A lamp holder with a built-in dimmer has to be set so that its side shaft points straight down, and then fixed inside a tubular lamp head; this part carries it. The datum is the inner face of the head's end wall. Two M3 countersunk screws come through that wall at 23 mm centres and reach 3 mm past it. The holder has an M10 × 1 threaded base, which starts 8 mm from the wall and needs 6 mm of thread. It is jammed by a 3.5 mm nut, 14 mm across flats. Holder and carrier go in together through a 34 mm opening and must come out again for service. Three leads in a 4.6 mm sleeve pass through the middle. Loads are those of screwing in a bulb and turning the knob, near a 40 W bulb. It is out of sight, and 4,000 a year are needed.

Setting the shaft's direction calls for a thread that can be stopped at any angle. The part is therefore a threaded nipple on a round flange: the holder is turned until its shaft points down, and the nut jams it there, at the bench and in the open.

It is turned from C360 brass bar in one piece and, being hidden, left unplated. The 11 mm nipple is made up of a 1.5 mm relief, 3.5 mm for the nut and 6 mm in the holder. Its 7 mm bore passes the sleeve, with both mouths chamfered 0.5 mm for the leads.

The flange is 30 mm across, so it slides through the 34 mm opening. It is 3 mm thick, which uses the full reach of the screws without their ends standing proud. Its two M3 holes are tapped in a jig. The nut's corners reach 8.1 mm from the axis and the screws begin at 10 mm, so the nut turns freely.

CAD program (OpenSCAD, mm):

```openscad
// Socket flange.

$fn = 96;

lamp_thread = 10; // M10x1 lamp nipple thread, for the holder and its nut
lamp_bore = 7;
relief_d = 8.6; // behind a lamp thread
relief_w = 1.5;
lead_in = 0.7; // chamfer at the start of a thread
ease = 0.5; // chamfer on the mouths that the leads pass
socket_flange_d = 30;
socket_flange_t = 3;
socket_nipple = 11;
back_screw = 3;
back_screws = 23;

eps = 0.01;

module body() {
    top = socket_flange_t + socket_nipple;
    rotate_extrude()
        polygon([
            [lamp_bore / 2 + ease, 0],
            [socket_flange_d / 2, 0],
            [socket_flange_d / 2, socket_flange_t],
            [relief_d / 2, socket_flange_t],
            [relief_d / 2, socket_flange_t + relief_w],
            [lamp_thread / 2, socket_flange_t + relief_w],
            [lamp_thread / 2, top - lead_in],
            [lamp_thread / 2 - lead_in, top],
            [lamp_bore / 2 + ease, top],
            [lamp_bore / 2, top - ease],
            [lamp_bore / 2, ease]
        ]);
}

difference() {
    body();
    for (y = [-back_screws / 2, back_screws / 2])
        translate([0, y, -eps])
            cylinder(d = back_screw, h = socket_flange_t + 2 * eps);
}
```
